Under the lowered front of a cabinet bed, wheeled supports roll out to carry it. Each has two upright sides, and the bed has two supports: 4,000 sides a year. The side stands on a runner 101 mm above the ground and carries a 3 mm felt strip, on which the front lands at 276 mm. Its rear edge meets an 18 mm thick cross panel with screw holes 30 and 140 mm above the runner. The runner has holes 86, 216 and 346 mm ahead of that rear edge. In the worst position the front touches only what lies more than 375 mm ahead of the rear edge, and presses there with 1,000 N. The cabinet leaves 450 mm of length for it. It is out of sight, and cost matters.

The height follows from the landing level: 276 − 3 − 101 = 172 mm. For the length I take 432 mm, which puts 57 mm under the front in the worst position and stays inside the 450 mm available.

An 18 mm plywood panel is enough. The load bears on 57 × 18 mm of edge, so 1,000 / 1,026 = 1 MPa. Plywood also keeps its height as humidity changes, where solid board with level grain would lift the landing surface. Being hidden, it needs no shaping: it is a sawn rectangle.

Pilots of 2.8 mm are bored in a jig in the middle of the edges, three from below, 31 mm deep, and two from the rear, 33 mm deep. Long screws make up for the weaker hold of plywood edges.

The model, in FreeCAD:

```python
"""Support side, lying flat: x runs to the rear from the middle of its length, and y runs up from its lower edge."""

import FreeCAD as App
import Part
from FreeCAD import Vector

PILOT = 2.8
HINGE_IN = 3
HINGE_Z = 279
FELT_T = 3
CASTOR_H = 71
RUNNER_T = 30
RUNNER_SCREWS = (-130, 0, 130)
SUPPORT_L, SUPPORT_T, SUPPORT_Z, SUPPORT_SCREWS = 432, 18, CASTOR_H + RUNNER_T, (30, 140)  # screws above its lower edge
SUPPORT_H = HINGE_Z - HINGE_IN - FELT_T - SUPPORT_Z

panel = Part.makeBox(SUPPORT_L, SUPPORT_H, SUPPORT_T, Vector(-SUPPORT_L / 2, 0, 0))
holes = [
    Part.makeCylinder(PILOT / 2, 31, Vector(x, 0, SUPPORT_T / 2), Vector(0, 1, 0))
    for x in RUNNER_SCREWS
]
holes += [
    Part.makeCylinder(PILOT / 2, 33, Vector(SUPPORT_L / 2, y, SUPPORT_T / 2), Vector(-1, 0, 0))
    for y in SUPPORT_SCREWS
]
panel = panel.cut(holes)

result = panel
Part.show(result)
```
